A robot arm hangs from a short square steel tube, which is welded under a flange plate. Where the two meet, the flange wants to bend as the arm swings. This part stiffens that corner.

Requirements:
- The tube is 240 mm square with 20 mm corner radii. The flange is 440 mm square and reaches 100 mm beyond it.
- Four are fitted, two on each of two opposite faces, 90 mm either side of the middle.
- Each takes up to 4 kN, up or down.
- A weld already runs round the tube under the flange.
- M20 nuts sit on a 380 mm square, and a spanner must reach them.
- 400 a year.

Four kilonewtons is little for steel, so the shape follows the welding. I cut a triangle from 12 mm S355, 60 mm along the flange and 110 mm down the tube. Across the flange leg, less its cut corner, the stress is 4,000 / (46 × 12) ≈ 7 MPa.

The inner corner is cut off by 14 mm each way, so the part sits over the weld that is already there. Both tips end in a blunt 14 mm edge, since a sharp point would melt away when the weld is carried round it.

At 90 mm from the middle, the 12 mm thickness ends at 96 mm, still on the flat of the tube, which runs to 100. The nuts stand more than 70 mm to the side, so a spanner reaches them. The outline is plain laser work with no second operation.

The model, in CadQuery:

```python
"""Spacer gusset."""

import cadquery as cq

PLATE_T = 12
SPACER_GUSSET = (60, 110)


def gusset(w, h):
    return (
        cq.Workplane("XY")
        .polyline([(0, 14), (14, 0), (w, 0), (w, 14), (14, h), (0, h)])
        .close()
        .extrude(PLATE_T / 2, both=True)
    )


result = gusset(*SPACER_GUSSET)
```
